Each eye of a serving robot is a camera behind a dark round window. We need the insert that holds both, 400 a year, ready to be fitted as one unit from the front.

Depths count from the face of the housing at the middle of its round recess, which is 60 mm across and 23 mm deep. The face is curved from side to side, with a radius of 384 mm. The window is 55 mm across and 2 mm thick, bonded in, with its front 0.8 mm deep. The camera board is 32 × 32 mm with four holes on a 28 mm square. Its back sits 16 mm deep, and its lens stands 12 mm above that.

Two 2.2 mm tapping screws come through the recess's floor from behind, at two opposite corners of the same 28 mm square. The camera's lead leaves sideways, 14 mm deep, with a plug that needs 9 mm. It is already connected when the insert goes in. The load is only the weight and a wiping hand.

Camera and insert share one square of four screw places, so I give each two opposite corners. Four 5.5 mm posts stand on the floor and carry the board 16 mm deep. Two are drilled from the front for the camera's screws, the other two from behind for the housing's.

The body is a cup of 59.4 mm diameter, which leaves 0.3 mm all round in the recess, with a 0.8 mm chamfer at the back to lead it in. Its floor is 2 mm thick. At the front a 55.4 mm seat takes the window 0.8 mm below the middle of the housing's face, and the lens ends 1.2 mm behind the window. The face falls back by 1.15 mm towards the insert's left and right edges, so these stand 0.35 mm proud.

A 9 mm slot in the side is open to the back, so the connected lead simply lies in it while the insert goes in.

Posts, blind holes and a side slot in so small a part suit nylon powder printing, and 400 a year don't call for a mould.

CAD program (OpenSCAD, mm):

```openscad
// Eye bezel.

$fn = 192;

EYE_D = 60;
EYE_GLASS = 55;
GLASS_T = 2;
// depths behind the housing's face, which is z = 0 at the recess's middle
EYE_FRONT = 0.8;
EYE_BACK = 23;
EYE_WIRE = 14;
EYE_WAY = 9;  // passes a camera's plug
CAMERA_W = 32;
CAMERA_PITCH = 28;
CAMERA_SEAT = 16;
SIDES = [-1, 1];
CHAMFER = 0.8;
eps = 0.01;

function corners(pitch) = [for (i = SIDES, j = SIDES) [i * pitch[0] / 2, j * pitch[1] / 2]];

module rod(d, z0, z1, at = [[0, 0]]) {
    for (p = at)
        translate([p[0], p[1], z0])
            cylinder(d = d, h = z1 - z0);
}

module slab(w, l, z0, z1, at = [[0, 0]]) {
    for (p = at)
        translate([p[0] - w / 2, p[1] - l / 2, z0])
            cube([w, l, z1 - z0]);
}

CAMERA_HOLES = [for (k = SIDES) [k * CAMERA_PITCH / 2, k * CAMERA_PITCH / 2]];
BEZEL_HOLES = [for (p = CAMERA_HOLES) [p[0], -p[1]]];

module eye_bezel() {
    difference() {
        union() {
            difference() {
                hull() {
                    rod(EYE_D - 0.6 - 2 * CHAMFER, -EYE_BACK, -EYE_FRONT);
                    rod(EYE_D - 0.6, CHAMFER - EYE_BACK, -EYE_FRONT);
                }
                rod(EYE_GLASS + 0.4, -EYE_FRONT - GLASS_T, 0);
                rod(EYE_GLASS - 3, 2 - EYE_BACK, 0);
            }
            // posts, rooted in the floor
            rod(5.5, 2 - EYE_BACK - eps, -CAMERA_SEAT, corners([CAMERA_PITCH, CAMERA_PITCH]));
        }
        rod(1.7, 1 - EYE_BACK, eps - CAMERA_SEAT, CAMERA_HOLES);
        rod(1.7, -EYE_BACK - eps, -CAMERA_SEAT - 1, BEZEL_HOLES);
        // open to the back: the lead lies in it while the eye goes in
        slab(EYE_D - CAMERA_W, EYE_WAY, -EYE_BACK - eps, EYE_WAY / 2 - EYE_WIRE, [[-EYE_D / 2, 0]]);
    }
}

eye_bezel();
```
